A robot's wrist-pitch drive needs a body that holds its motor and seats the whole unit in a casting. Zero is the face against which a front bearing plate, 70 mm across, is clamped; its 44.96 mm pilot reaches 2 mm in. Measured backward from there, the casting's seat is at 4 mm, with eight M3 threads on a 64 mm circle and a 49 mm centring bore 7 mm long. The stator, 44.96 mm across and 20 mm long, starts at 3.5 mm. A rear bearing of 15 × 21 × 4 mm starts at 24.5 mm, and a 38 mm brake bolts on at 29.5 mm by three M2 on 32 mm. Four M3 gear screws lie midway between casting screws, and a 3 mm pin clocks the drive from one of the gaps left free on their circle. The motor's lead is 1.8 mm thick. Up to 32 N m passes through the clamped joint; 300 a year.

What matters most is that stator, front bearing and rear bearing share one axis. I turn the part from 6061-T6 and cut their seats from the front in one clamping. A single 45 mm bore takes both the stator and the bearing plate's pilot, and the rear bearing's seat of 21.02 mm follows behind it. Aluminium also leads the stator's heat into the casting.

The bore narrows to 42 mm at its end, and this step stops the stator. The end wall is 5 mm thick: 4 mm for the bearing and a 1 mm lip behind it.

Outside, the body is 48.96 mm across for the 7 mm that centre it in the casting, and 0.6 mm smaller behind, so it enters easily. The wall round the stator is 2 mm there and 1.7 mm behind.

The 70 mm flange is 4 mm thick. It has eight clearance holes for the casting, four M3 threads that hold the gear on the bench, and a reamed hole for the pin. A 3.3 mm hole lets the motor's lead out.

The part in build123d (millimetres):

```python
"""Pitch motor housing. Its axis is z, front up. The face that takes the bearing plate, the brief's zero, is at z = -2.5."""

from math import radians, tan
from types import SimpleNamespace as Sizes
from build123d import *

RATIO = 101
PLATE_T = 2.5
PILOT_L = 2
LIP_T = 2
STANDOFF_L = 6
FIT = 0.04
SLIDE = 0.02
END_GAP = 1  # between the ends of what turns with the motor and what turns with the output; the lengths between them scatter by 0.6 at worst
ENCODER = Sizes(h=5, ear_t=0.8, ear_w=5, wall=0.8, roof=1.7, air_gap=0.5, ring_t=1, web_t=0.6, free=0.6, hub_l=3.2, hub_t=0.8, setting=0.7)  # setting: how far a ring can slide on its seat


def drive_sizes(**given):
    j = Sizes(**given)
    j.seat = -PLATE_T - j.flange_t
    j.bearing_z = -PLATE_T - PILOT_L
    j.seal_z = j.bearing_z + j.front[2] + LIP_T
    j.hub_z = j.seal_z + j.seal_w + 1.5
    j.wave_top = j.gear_h - 1
    j.wall_z = j.stator_z - j.stator_l - 1
    j.brake_z = -j.housing_l - j.brake_l
    j.back = j.brake_z - ENCODER.ear_t
    j.board_z = j.back - STANDOFF_L
    j.tube_end = j.brake_z - ENCODER.h
    j.code_z = j.tube_end + ENCODER.roof + ENCODER.air_gap
    j.shaft_end = j.code_z + ENCODER.ring_t + END_GAP
    j.face = j.gear_h + j.web_t
    j.mouth = j.face - 1
    j.rim_z = j.gear_h - j.rim_l
    j.step = 360 / j.bolts
    j.inner_z = j.wave_top - j.inner[2]
    j.nose = j.inner_z - END_GAP
    j.room = j.gear_d + 1
    j.rated = int(min(j.torque * RATIO * j.efficiency, j.average))  # what the motor gives for good, within the gear's allowed average torque
    return j


ARM = drive_sizes(  # axes 1 to 3
    name="Arm", size=17, screw=3, small=2.5, bolts=8, dowel=3, seat_dowel=8, gear_screw=25, mount_screw=35, flange_screw=12, brake_screw=16, out_dowel=8, out_dowel_turn=22.5,
    gear_d=80, gear_pcd=74, ring_h=19, out_d=60, out_pcd=54, gear_h=26.5, spline_h=7.5, flex_d=42, gear_pilot=64, roller_pcd=62, roller=3, o_rings=((66, 1), (46, 1)),
    flange_t=5, housing_d=66, housing_l=33, stator_d=60, stator_bore=37, stator_z=-6, stator_l=21, rotor_bore=28,
    front=(30, 37, 4), rear=(25, 32, 4), inner=(20, 27, 4), bearings=("6706", "6705", "6704"), seal_w=4, wave_bore=25, wave_grip=0.04, shaft_bore=19, flats=23, ring_bore=22, waves=6, strip=0.24,
    brake_d=50, brake_l=11, brake_pcd=43, disc_d=37, encoder_d=37, output_ring=27, lead_r=27.5, lead_hole=4.5,
    tube_d=18, tube_bore=15, flange_d=82, web_t=6, head_depth=0, rim_l=4, board_d=58, board_hole=14, seat_t=8.5, core=2,
    watts=180, torque=0.56, top_torque=0.95, amps=6.3, efficiency=0.73, nominal=31, average=51, peak=70, momentary=140,
    holding=0.8, grams=dict(stator=200, rotor=55, brake=100, disc=6), gear_grams=(50, 60, 215, 175, 70))
WRIST_SIZES = dict(
    name="Wrist", size=11, screw=2.5, small=2, bolts=6, dowel=2.5, seat_dowel=6, gear_screw=16, mount_screw=22, flange_screw=8, brake_screw=12, out_dowel=12, out_dowel_turn=16,
    gear_d=62, gear_pcd=56, ring_h=10, out_d=44, out_pcd=37, gear_h=17, spline_h=6, flex_d=28, gear_pilot=47, roller_pcd=46, roller=2.2, o_rings=((49, 1), (31, 1)),
    flange_t=4, housing_d=49, housing_l=24, stator_d=45, stator_bore=24, stator_z=-6, stator_l=12, rotor_bore=16.5,
    front=(17, 23, 4), rear=(15, 21, 4), inner=(12, 18, 4), bearings=("6703", "6702", "6701"), seal_w=3, wave_bore=15, wave_grip=0.03, shaft_bore=11.5, flats=13.4, ring_bore=13, waves=4, strip=0.22,
    brake_d=38, brake_l=8, brake_pcd=32, disc_d=27, encoder_d=27, output_ring=18, lead_r=20.7, lead_hole=3.3,
    tube_d=10.8, tube_bore=9, flange_d=50, web_t=7, head_depth=2.7, rim_l=3.5, board_d=48, board_hole=9, seat_t=7, core=1.5,
    wiper_d=58, wiper_w=4, carrier_bolts=6, link_pcd=40, link_bolts=range(6),
    watts=30, torque=0.08, top_torque=0.2, amps=1.6, efficiency=0.62, nominal=5, average=8.9, peak=11, momentary=22,
    holding=0.1, grams=dict(stator=65, rotor=18, brake=42, disc=3), gear_grams=(26, 18, 70, 50, 36))
WRIST = drive_sizes(**WRIST_SIZES)  # axes 5 and 6
PITCH = drive_sizes(**WRIST_SIZES | dict(  # axis 4, wrist pitch: a larger gear, a longer motor and brake than axes 5 and 6
    name="Pitch", size=14, screw=3, bolts=8, dowel=3, gear_screw=22, mount_screw=30, flange_screw=10, brake_screw=18, out_dowel=14, out_dowel_turn=67.5,
    gear_d=70, gear_pcd=64, ring_h=16.5, out_d=50, out_pcd=44, gear_h=23.5, spline_h=7, flex_d=35, gear_pilot=55, roller_pcd=53, roller=2.5, o_rings=((57, 1), (38, 0.6)),
    housing_l=32, stator_l=20, brake_l=14, flange_d=55, web_t=8, head_depth=3.3,
    wiper_d=63, wiper_w=5, carrier_bolts=3, link_pcd=45, link_bolts=(0, 3, 4, 7),
    watts=55, torque=0.17, top_torque=0.43, amps=3.2, efficiency=0.65, nominal=7.8, average=11, peak=28, momentary=54,
    holding=0.32, grams=dict(stator=125, rotor=32, brake=88, disc=3), gear_grams=(38, 42, 175, 100, 50)))
SIGNAL_PLUG = (6, 4, 6.2)
SMALL_PLUG = (4, 3, 4.5)
ENCODER_PLUG = (6, 3, 4.5)
ARM.plugs = dict(tube=(19.5, 125, 215, (12, 9, 2.4)), link=(19.5, 245, 335, (12, 9, 2.4)), motor=(19, 12, 282, (16, 9, 2.4)),
                 tube_signal=(14.5, 82, 172, SIGNAL_PLUG), link_signal=(14.5, 202, 292, SIGNAL_PLUG), lamp=(24, 204, 204, SMALL_PLUG), encoder=(13, 303, 303, ENCODER_PLUG))
WRIST.plugs = PITCH.plugs = dict(tube=(17, 128, 218, (8, 9, 2.4)), link=(17, 248, 338, (8, 9, 2.4)), motor=(15.2, 14, 284, (12.8, 8, 2.4)),
                                 tube_signal=(14.5, 86, 176, SIGNAL_PLUG), link_signal=(14.5, 206, 296, SIGNAL_PLUG), encoder=(10, 303, 303, ENCODER_PLUG))
ARM.lead, WRIST.lead, PITCH.lead, SIGNAL_LEAD, ENCODER_LEAD, THIN = 2.4, 1.8, 1.8, 2, 1.2, 1
LEAD_TURN = 30
METRIC = {2: (0.4, 2.4, 3.8, 1.5), 2.5: (0.45, 2.9, 4.5, 2), 3: (0.5, 3.4, 5.5, 2.5), 4: (0.7, 4.5, 7, 3), 6: (1, 6.6, 10, 5), 8: (1.25, 9, 13, 6), 10: (0.75, 10.5, 15, 13), 16: (1.5, 16.5, 22, 19)}  # the last two are fine threads
DRILL_POINT = 118


def outline(corners):
    """Corners (r, z) or (r, z, chamfer) of a half section, with the chamfers cut."""
    points = []
    for before, corner, after in zip([corners[-1], *corners], corners, [*corners[1:], corners[0]]):
        here = Vector(*corner[:2])
        cuts = [here + (Vector(*other[:2]) - here).normalized() * corner[2] for other in (before, after)] if len(corner) > 2 else [here]
        points += [(round(p.X, 4), round(p.Y, 4)) for p in cuts]
    return points


def half_section(corners):
    with BuildSketch(Plane.XZ) as sketch:
        Polygon(*outline(corners), align=None)
    return sketch.sketch


def turned(corners):
    with BuildPart() as part:
        revolve(half_section(corners), Axis.Z)
    return part.part


FLIP = Rot(180, 0, 0)


def circle_of(pcd, z, count, start=0.0):
    """Places on a bolt circle. Like all places of holes and screws, their z points out of the work."""
    return [Rot(0, 0, start + 360 * k / count) * Pos(pcd / 2, 0, z) for k in range(count)]


def under(places):
    return [place * FLIP for place in places]


def holes(places, d, depth, tap=0, thread=0, sink=0, head=0, head_depth=0, ream=False, above=0):
    """A pattern of holes. depth: of the full diameter; above: how much higher the work may stand round the mouth."""
    return Sizes(places=places, d=d, depth=depth, tap=tap, thread=thread, sink=sink, head=head, head_depth=head_depth, ream=ream, above=above)


def tapped(places, m, thread, above=0, runout=3):
    """runout: how many pitches the drill goes past the thread."""
    return holes(places, m - METRIC[m][0], thread + runout * METRIC[m][0], tap=m, thread=thread, above=above)


def tapped_through(places, m, wall, above=0):
    return tapped(places, m, wall + 2 * METRIC[m][0], above)


def clear(places, m, wall, head_depth=0, above=0):
    return holes(places, METRIC[m][1], wall + 0.5, head=METRIC[m][2] + (0.5 if m < 6 else 1) if head_depth else 0, head_depth=head_depth, above=above)


def reamed(places, d, depth):
    return holes(places, d, depth, ream=True)


def drill(*patterns):
    """Cuts patterns of holes into the piece that is being built."""
    tools = []
    for h in patterns:
        r, top = h.d / 2, h.above + 0.5
        side = [(r, -h.depth), (0, -h.depth - r / tan(radians(DRILL_POINT / 2)))]
        if h.tap:
            side = [(h.tap / 2, top), (h.tap / 2, -h.thread), (r, -h.thread), *side]
        elif h.sink:
            side = [(h.sink / 2 + h.above, top), (h.sink / 2 + h.above, h.above), (r, r - h.sink / 2), *side]
        elif h.head:
            side = [(h.head / 2, top), (h.head / 2, -h.head_depth), (r, -h.head_depth), *side]
        else:
            side = [(r, top), *side]
        tool = turned([(0, top), *side])
        tools += [place * tool for place in h.places]
    add(tools, mode=Mode.SUBTRACT)


def mount_places(j, z):
    return circle_of(j.gear_pcd, z, j.bolts)


def gear_places(j, z):
    return circle_of(j.gear_pcd, z, j.bolts // 2, j.step / 2)


def dowel_place(j, z):
    return circle_of(j.gear_pcd, z, 1, 1.5 * j.step)


def brake_places(j, z):
    return under(circle_of(j.brake_pcd, z, 3))


def lead_place(j, z):
    return under(circle_of(2 * j.lead_r, z, 1, LEAD_TURN))


def motor_housing_section(j):
    body, bore, seat = (j.housing_d - FIT) / 2, j.stator_d / 2, (j.rear[1] + SLIDE) / 2
    return [(seat - 1, -j.housing_l, 0.3), (body - 0.3, -j.housing_l, 0.5), (body - 0.3, j.seat - j.seat_t - 1), (body, j.seat - j.seat_t), (body, j.seat), (j.gear_d / 2, j.seat, 0.3), (j.gear_d / 2, -PLATE_T, 0.3),
            (bore, -PLATE_T, 0.5), (bore, j.wall_z + 1), (bore - 1.5, j.wall_z + 1), (bore - 1.5, j.wall_z), (seat, j.wall_z, 0.3), (seat, j.wall_z - j.rear[2]), (seat - 1, j.wall_z - j.rear[2])]


def motor_housing_holes(j):
    wall = j.housing_l + j.wall_z
    return dict(front=[clear(mount_places(j, -PLATE_T), j.screw, j.flange_t), tapped_through(gear_places(j, -PLATE_T), j.screw, j.flange_t), reamed(dowel_place(j, -PLATE_T), j.dowel, j.flange_t + 1)],
                back=[tapped_through(brake_places(j, -j.housing_l), j.small, wall), holes(lead_place(j, -j.housing_l), j.lead_hole, wall + 1.5)])


j = PITCH

with BuildPart() as part:
    revolve(half_section(motor_housing_section(j)), Axis.Z)
    drill(*sum(motor_housing_holes(j).values(), []))

result = part.part
```
